A flexible conduit, 20 mm across, runs outside a robot's arm to its tool, and this part guides it halfway along the upper arm. The arm there is a painted tube 100 mm across, and the conduit crosses at right angles to the tube's axis, clear of its surface; it must slide to and fro and swing a little as the joints move, without chafing, while the part itself stays put under a pull of less than 20 N. It is pushed onto the bare tube before the tube's wider ends are bonded on, may have to be turned and shifted during setting up, and is needed 100 times a year in dry rooms.

The part must grip one thing and let another slide. A slit collar does the first, a rounded eye the second, and printing in PA12 makes both in one piece without a mould at 100 a year. Nylon is also kind to the moving conduit.

The collar is 16 mm wide and 4 mm thick. One M4 screw through two ears draws its 1.5 mm slit together; loosened, the collar turns and shifts on the tube. Since it goes on over the tube's end, it needs no hinge.

The eye's centre lies 70.5 mm from the tube's axis. Its throat is about 23 mm wide, so the 20 mm conduit slides freely. Both mouths flare to 29 mm, and the throat is rounded, so a conduit that leaves at an angle bears on a curve and not on an edge. The mouths stay 6 mm from the tube's paint.

The part in build123d (millimetres):

```python
"""Upper clamp."""

import math
from build123d import *

CLEAR = {2: 2.4, 2.5: 2.9, 3: 3.4, 4: 4.5, 5: 5.5, 6: 6.6, 8: 9}
UPPER_TUBE = 100
CLAMP_W = 16
CLAMP_T = 4
CLAMP_EAR = 5.5
CONDUIT_D = 20
EYE_PLAY, EYE_FLARE = 1.5, 3
X = Vector(1, 0, 0)
Y = Vector(0, 1, 0)
STANDING = (Align.CENTER, Align.CENTER, Align.MIN)
CUT = Mode.SUBTRACT


def sin(degrees):
    return math.sin(math.radians(degrees))


def tan(degrees):
    return math.tan(math.radians(degrees))


def outline(*corners):
    """A face through corners (u, v) or (u, v, radius)."""
    edges, ends = [], []
    for k, corner in enumerate(corners):
        before, here, after = (Vector(*c[:2]) for c in (corners[k - 1], corner, corners[(k + 1) % len(corners)]))
        a, b = (before - here).normalized(), (after - here).normalized()
        radius, half = (corner[2] if len(corner) > 2 else 0), a.get_angle(b) / 2
        ends.append((here + a * (radius / tan(half)), here + b * (radius / tan(half))) if radius else (here, here))
        if radius:
            edges.append(Edge.make_three_point_arc(ends[-1][0], here + (a + b).normalized() * (radius / sin(half) - radius), ends[-1][1]))
    edges += [Edge.make_line(p[1], q[0]) for p, q in zip(ends, ends[1:] + ends[:1]) if (p[1] - q[0]).length > 1e-6]
    face = Face(Wire(edges))
    return face if face.normal_at().Z > 0 else -face


def prism(face, plane, start, end, mode=Mode.ADD):
    """Extrudes a face on plane, between two levels along its normal."""
    extrude(plane.offset(start) * face, end - start, dir=plane.z_dir, mode=mode)


def turned(*corners, mode=Mode.ADD, plane=Plane.XY):
    """Revolves corners (radius, z) about the plane's normal; a third number chamfers that corner, or rounds it if negative."""
    points = []
    for k, corner in enumerate(corners):
        size, here = (corner[2] if len(corner) > 2 else 0), Vector(*corner[:2])
        if size > 0:
            points += [tuple(here + (Vector(*c[:2]) - here).normalized() * size)[:2] for c in (corners[k - 1], corners[(k + 1) % len(corners)])]
        else:
            points.append((*corner[:2], -size))
    revolve(Plane(plane.origin, plane.x_dir, -plane.y_dir) * outline(*points), Axis(plane.origin, plane.z_dir), mode=mode)


def ring(inside, outside, z0, z1, mode=Mode.ADD):
    turned((inside / 2, z0), (outside / 2, z0), (outside / 2, z1), (inside / 2, z1), mode=mode)


def block(x, y, z, mode=Mode.ADD, r=0):
    """A block between two values of x, y and z, its upright edges rounded."""
    prism(outline((x[0], y[0], r), (x[1], y[0], r), (x[1], y[1], r), (x[0], y[1], r)), Plane.XY, *z, mode)


def pegs(spots, way, d, length, mode=Mode.ADD):
    with Locations(*[Plane(Vector(p), z_dir=way) for p in spots]):
        Cylinder(d / 2, length, align=STANDING, mode=mode)


def holes(spots, way, d, depth):
    pegs(spots, way, d, depth, CUT)


def eye_reach(tube):
    return tube / 2 + CLAMP_T + CONDUIT_D / 2 + EYE_PLAY + EYE_FLARE + 2


def clamp_screw(tube):
    return tube / 2 + CLAMP_T + 5


tube = UPPER_TUBE
eye = X

r, w, middle, throat = tube / 2, CLAMP_W / 2, Y * eye_reach(tube), CONDUIT_D / 2 + EYE_PLAY
with BuildPart() as collar:
    ring(0, tube + 2 * CLAMP_T, -w, w)
    block((-CLAMP_EAR, CLAMP_EAR), (-clamp_screw(tube) - 6, 4 - r), (-w, w), r=2)
    block((-8, 8), (r, middle.Y), (-w, w))
    pegs([middle - eye * w], eye, 2 * (throat + EYE_FLARE + 3), CLAMP_W)
    turned((0, -w), (throat + EYE_FLARE, -w), (throat - 0.5, 0, -7), (throat + EYE_FLARE, w), (0, w), mode=CUT, plane=Plane(middle, z_dir=eye))
    ring(0, tube, -CLAMP_W, CLAMP_W, CUT)
    block((-0.75, 0.75), (-tube, 0), (-w, w), CUT)
    holes([(-CLAMP_EAR, -clamp_screw(tube), 0)], X, CLEAR[4], 2 * CLAMP_EAR)

result = collar.part
```
